Each processor in a two-processor server has a long, narrow voltage regulator that runs hot. Design the sink that sits on it.

- Regulator: 12 mm along X, 66 mm along Y, 8 W. Datum: the middle of its top face.
- Air flows along X at about 3 m/s and may already be at 45 °C. The sink should stay within 50 K of it.
- Memory sockets limit it to Y ±45.6; the processor's sink starts at X 14.
- Height at most 13 mm, because the processor's fins next to it need the same air.
- Two 3.2 mm board holes at Y ±40.5, X 0, take sprung push pins, which need a 2 mm flange.
- Two per server, so 60,000 a year.

At 60,000 a year I compare slices of an extrusion with a die casting. Every slice would need sawing, drilling and deburring on a piece only 12 mm long; a casting brings fins and pin holes out of the die at once. I choose A380, tumbled afterwards.

The base is 12 x 88 x 2 mm and stays inside the memory sockets. Twenty fins stand across it like a comb, with their gaps along the air. They are 9 mm high at 3.6 mm pitch, and drafted 3 degrees so that they leave the die: 2.1 mm thick at the root and about 1.2 mm at the tip. Their roots are rounded to 0.5 mm. The comb spans 70.5 mm, just more than the regulator, and leaves the ends flat for the pins.

In all it is 11 mm high. The surface is about 0.005 m2, so at an assumed 50 W/m2K the 8 W give roughly 32 K over the air.

CAD program (FreeCAD, mm):

```python
"""Regulator sink."""

import math

import FreeCAD as App
import Part
from FreeCAD import Vector

SMALL_BASE_T, PIN_D = 2, 3
COMB, COMB_FINS, COMB_PINS = (12, 88, 11), (20, 3.6, 2.1), 81

(length, width, height), (count, pitch, fin) = COMB, COMB_FINS
slope = math.tan(math.radians(3))


def rectangle(dx, dy, z):
    x, y = dx / 2, dy / 2
    return Part.makePolygon([
        Vector(-x, -y, z),
        Vector(x, -y, z),
        Vector(x, y, z),
        Vector(-x, y, z),
        Vector(-x, -y, z),
    ])


# the corner centres, offset to the rounded outline at each level
core = rectangle(length - 2 * 2, width - 2 * 2, 0)
bottom = core.makeOffset2D(2)
top = core.makeOffset2D(2 - SMALL_BASE_T * slope)
top.translate(Vector(0, 0, SMALL_BASE_T))
base = Part.makeLoft([bottom, top], True, True)

inset = 2 * (height - SMALL_BASE_T) * slope  # drafted for the die
blade = Part.makeLoft(
    [
        rectangle(length - 1.5, fin, SMALL_BASE_T),
        rectangle(length - 1.5 - inset, fin - inset, height),
    ],
    True,
    True,
)
fins = [
    blade.translated(Vector(0, (i - (count - 1) / 2) * pitch, 0))
    for i in range(count)
]

# fin roots, clear of the rim of the base
roots = App.BoundBox(
    -(length - 1) / 2, -count * pitch / 2, SMALL_BASE_T - 0.1,
    (length - 1) / 2, count * pitch / 2, SMALL_BASE_T + 0.1,
)
sink = base.multiFuse(fins)
sink = sink.makeFillet(0.5, [e for e in sink.Edges if roots.isInside(e.CenterOfMass)])

holes = [
    Part.makeCylinder((PIN_D + 0.2) / 2, height, Vector(0, y, 0))
    for y in (-COMB_PINS / 2, COMB_PINS / 2)
]

result = sink.cut(holes)
Part.show(result)
```
